This shield joins an electric motor to its gearbox and carries the rotor's front bearing. Distances run from the shield's gearbox face, positive into the motor.

- Gearbox: 100 mm spigot bore, gasket 159 mm across, four M8 studs on a 130 mm circle that reach 15.5 mm. Their nuts, 6.8 mm high, go on after the motor is in place.
- Ball bearing 17 x 47 x 14, from 8.5 to 22.5. It locates the rotor both ways.
- Oil seal 47 mm across, from -3 to 4.
- Motor frame: starts at 38.5, bore 106 H7. Four M5 tie bolts on a 124 mm circle, midway between the studs, enter by 8 mm.
- Winding: starts at 43.5.
- One M10 x 1 oil port at 16.5, in line with a tie bolt.

The pinion loads the shaft with 0.31 kN sideways and 0.1 kN endways. Braking torque: 10 Nm. IP54; 5,000 a year.

The nuts shape this part. They must reach studs that already stand in the flange, with the motor's frame close behind. So a neck 106 mm across joins the 160 mm flange to a ring for the frame. The ring starts at 23.5 mm and the studs end at 15.5, which leaves 8 mm to slip in a 6.8 mm nut from the side.

The ring's radius is 65 mm, which would leave only 0.5 mm of metal outside an M5 thread at 62 mm. Four lugs therefore run out to about 68 mm.

The bearing sits between a shoulder with a 40 mm hole and a circlip groove, so it holds the rotor both ways. Its seat and the 99.94 mm spigot open to the same side and can be turned in one holding, which keeps the pinion true to its gear.

The shield is sand cast in iron, with a ring core to form the neck.

CAD program (FreeCAD, mm):

```python
"""Flange shield."""

import math
import FreeCAD as App
import Part
from FreeCAD import Vector

DRAFT = 1.5
GASKET_GAP = 0.5
SLIP = 0.06
CLIPS = {12: (11.5, 1, 1.8), 15: (14.3, 1, 2.2), 17: (16.2, 1, 2.3), 20: (19, 1.2, 2.6),  # DIN 471: groove, thickness, widest section
         47: (49.5, 1.75, 4.4), 52: (55, 2, 4.7), 85: (88.5, 3, 7.2)}  # DIN 472
CLIP_PLAY = 0.1
FRONT_BEARING = (17, 47, 14)
PITCH = {3: 0.5, 4: 0.7, 5: 0.8, 6: 1, 8: 1.25, 10: 1, 12: 1.75, 16: 1.5}  # M10 x 1 and M16 x 1.5 are fine threads
PLUG_D = 10
PLUG_SEAT = 16
FLANGE_X = 132
FLANGE_R = 80
SPIGOT = 100
STUD_CIRCLE = 130
SHIELD_X, FRAME_X, FRAME_L = FLANGE_X + GASKET_GAP, 171, 140
SHIELD_T, SHIELD_NECK, RING_Z, RING_R, SHIELD_L = 7, 53, 23.5, 65, FRAME_X - SHIELD_X
SPIGOT_L, SHIELD_WEB, SHIELD_HUB, SHIELD_SEAT, SHIELD_EYE = 4, (22, 29), 29, 22.5, 40
PORT_Z, PORT_R, PORT_W, LUG_W, NUT_SEAT, DIMPLE_Z = 16.5, 68, 19, 12, (76, 20), 31
TIE_R = 62
TIE_LENGTH = 160
FRONT_BORE, REGISTER_FIT = 106, 0.02  # the frame's bore, and how much larger the shield's register is, so that it goes in with light mallet blows
LUG_L = 12


def outline(points):
    """A closed wire through (u, v) corners; a third number rounds that corner."""
    corners = []
    for i, p in enumerate(points):
        corner = Vector(p[0], p[1], 0)
        if len(p) == 2:
            corners.append((corner, None, corner))
            continue
        before, after = points[i - 1], points[(i + 1) % len(points)]
        back = (Vector(before[0], before[1], 0) - corner).normalize()
        ahead = (Vector(after[0], after[1], 0) - corner).normalize()
        half = back.getAngle(ahead) / 2
        start = corner + back * (p[2] / math.tan(half))
        end = corner + ahead * (p[2] / math.tan(half))
        middle = corner + (back + ahead).normalize() * (p[2] / math.sin(half) - p[2])
        corners.append((start, middle, end))
    edges = []
    for i, (start, middle, end) in enumerate(corners):
        edges.append(Part.LineSegment(corners[i - 1][2], start).toShape())
        if middle is not None:
            edges.append(Part.Arc(start, middle, end).toShape())
    return Part.Wire(edges)


def turned(*points):
    """A solid of revolution about Z through (radius, z) corners."""
    profile = outline(points).rotated(Vector(0, 0, 0), Vector(1, 0, 0), 90)
    return Part.makeSolid(Part.Face(profile).revolve(Vector(0, 0, 0), Vector(0, 0, 1), 360))


def ring(bore, outside, length, z=0):
    return turned((bore / 2, z), (outside / 2, z), (outside / 2, z + length), (bore / 2, z + length))


def tap_depths(grip, d):
    """Thread and hole for a screw that enters by grip."""
    return grip + 1.5 * PITCH[d], grip + 3.5 * PITCH[d]


def tapped(d, grip):
    """A blind tapped hole down from z = 0, ending in the drill's point."""
    (thread, hole), core = tap_depths(grip, d), (d - PITCH[d]) / 2
    return turned((0, 0), (d / 2, 0), (d / 2, -thread), (core, -thread), (core, -hole), (0, -hole - core * math.tan(math.radians(20))))


def clip_groove(d, z, way):
    """The circlip groove whose flank next to the held part is at z; way is the side that the clip lies on."""
    groove, width = CLIPS[d][0], CLIPS[d][1] + CLIP_PLAY
    return ring(*sorted((groove, d + (2 if groove < d else -2))), width, min(z, z + way * width))


def around(radius, count, start=0):
    angles = [math.radians(start + 360 * k / count) for k in range(count)]
    return [(radius * math.cos(a), radius * math.sin(a)) for a in angles]


def rounded_rectangle(length, width, radius, x, z):
    u, v = length / 2, width / 2
    wire = outline([(-u, -v, radius), (u, -v, radius), (u, v, radius), (-u, v, radius)])
    return wire.translated(Vector(x, 0, z))


def shield_lugs(top):
    """Four bosses in the neck of the flange shield, which run on as lugs for the tie bolts."""
    lugs = []
    for width, end in ((PORT_W, RING_Z + 3), (LUG_W, top)):
        inset = (end - SHIELD_T) * math.tan(math.radians(DRAFT))
        foot = rounded_rectangle(18, width + 1, 2, PORT_R - 8, SHIELD_T)
        head = rounded_rectangle(18 - 2 * inset, width + 1 - 2 * inset, 2 - inset, PORT_R - 8, end)
        lugs.append(Part.makeLoft([foot, head], True, True))
    lug = lugs[0].fuse(lugs[1]).removeSplitter()
    return [lug.rotated(Vector(0, 0, 0), Vector(0, 0, 1), 90 * k) for k in range(4)]


(web0, web1), front, rear, seat = SHIELD_WEB, -SPIGOT_L, SHIELD_L + SPIGOT_L, FRONT_BEARING[1] / 2
spigot, register = (SPIGOT - SLIP) / 2, (FRONT_BORE + REGISTER_FIT) / 2
part = turned((seat + 0.5, front), (SHIELD_HUB, front), (SHIELD_HUB + 1, web0, 3), (spigot - 5, web0, 3), (spigot - 4, front), (spigot - 0.5, front), (spigot, front + 0.5), (spigot, 0),
              (FLANGE_R, 0), (FLANGE_R, SHIELD_T + 1), (SHIELD_NECK, SHIELD_T + 1, 3), (SHIELD_NECK, RING_Z, 3), (RING_R + 0.4, RING_Z), (RING_R, SHIELD_L),
              (register, SHIELD_L), (register, rear - 0.5), (register - 0.5, rear), (register - 3.5, rear), (register - 4, web1, 3), (SHIELD_EYE / 2, web1),
              (SHIELD_EYE / 2, SHIELD_SEAT), (seat, SHIELD_SEAT), (seat, front + 0.5))
part = part.fuse(shield_lugs(SHIELD_L)).removeSplitter()
part = part.cut(clip_groove(FRONT_BEARING[1], SHIELD_SEAT - FRONT_BEARING[2], -1))
part = part.cut([Part.makeCylinder(NUT_SEAT[1], 6, Vector(x, y, SHIELD_T)) for x, y in around(NUT_SEAT[0], 4, 45)])
part = part.cut([Part.makeCylinder(4.5, SHIELD_T, Vector(x, y, 0)) for x, y in around(STUD_CIRCLE / 2, 4, 45)])
part = part.cut([tapped(5, TIE_LENGTH - FRAME_L - LUG_L).translated(Vector(x, y, SHIELD_L)) for x, y in around(TIE_R, 4)])

dimple = Part.makeCylinder(2.5, 3, Vector(RING_R - 1.5, 0, DIMPLE_Z), Vector(1, 0, 0))
part = part.cut(dimple.rotated(Vector(0, 0, 0), Vector(0, 0, 1), -45))  # marks the place for a condensate drain

port = turned((0, 5), (PLUG_SEAT / 2, 5), (PLUG_SEAT / 2, 0), (PLUG_D / 2, 0), (PLUG_D / 2, -12), (4.5, -12), (4.5, -27), (0, -27))
port.Placement = App.Placement(Vector(PORT_R, 0, PORT_Z), App.Rotation(Vector(0, 1, 0), 90))
part = part.cut(port)

result = part.removeSplitter()
Part.show(result)
```
